Between the two main girders of a 15 t load cart the deck plate needs support from below. Design the piece that spans this gap; we fit 480 a year.

Datum is the deck's underside on the cart's centre line. The girders' inner faces are upright and stand 200 mm to each side; against the deck the girders' corners are rounded to a radius of 24 mm. Two cable tubes, 50 mm in diameter, run lengthwise 100 mm each side of the centre line. Their tops lie 190 mm below the deck, and the piece must give them something to be fixed to.

The deck is 12 mm plate. One foot of a load may stand right over the piece, with 37 kN at rest and 55 kN when the crane sets it down. The cart works indoors in a dusty shop.

A 55 kN foot in the middle of a 400 mm span bends the piece with 5.5 kN m. I fold a channel from 6 mm S235 sheet, 190 mm high with 70 mm flanges. It has about 99 cm³, so the stress is 56 MPa.

The height follows from the tubes: the upper flange lies against the deck and the lower one touches the tubes' tops, so both can be welded without packing. Each flange has 56 mm of flat beyond its bend, which gives the deck a seat instead of a bare edge.

The ends are cut square at 400 mm, so that the web butts on the girders and carries the end load: 27.5 kN with the foot in the middle, and up to 55 kN at one end with the foot beside a girder. Over the 152 mm of flat web that meets the girder's upright face, 55 kN makes 60 MPa in shear. At the girders' rounded corners the upper flange stops 8 to 24 mm short; it is welded to the deck, not to the girders. The blank is a plain rectangle with two bends of 8 mm inside radius. It needs no holes and no tool of its own.

The part in FreeCAD (millimetres):

```python
"""Cross member. x runs across the cart from its centre line, y up from 95 mm below the deck's underside, and z along the cart from the web's back, the way the flanges point."""

import FreeCAD as App
import Part
from FreeCAD import Vector

RAIL_H = 190
RAIL_B = 70
GIRDER_B = 150
GIRDER_Y = 275
GIRDER_IN = GIRDER_Y - GIRDER_B / 2
ROW_T = 6
ROW_R = 8


def long_edges(shape, z):
    """Edges along x at height z."""
    return [e for e in shape.Edges
            if abs(e.BoundBox.XLength - 2 * GIRDER_IN) < 0.01
            and abs(e.CenterOfMass.z - z) < 0.01]


outer = Part.makeBox(2 * GIRDER_IN, RAIL_H, RAIL_B, Vector(-GIRDER_IN, -RAIL_H / 2, 0))
outer = outer.makeFillet(ROW_R + ROW_T, long_edges(outer, 0))

inner = Part.makeBox(2 * GIRDER_IN, RAIL_H - 2 * ROW_T, RAIL_B - ROW_T,
                     Vector(-GIRDER_IN, ROW_T - RAIL_H / 2, ROW_T))
inner = inner.makeFillet(ROW_R, long_edges(inner, ROW_T))

channel = outer.cut(inner)

result = channel
Part.show(result)
```
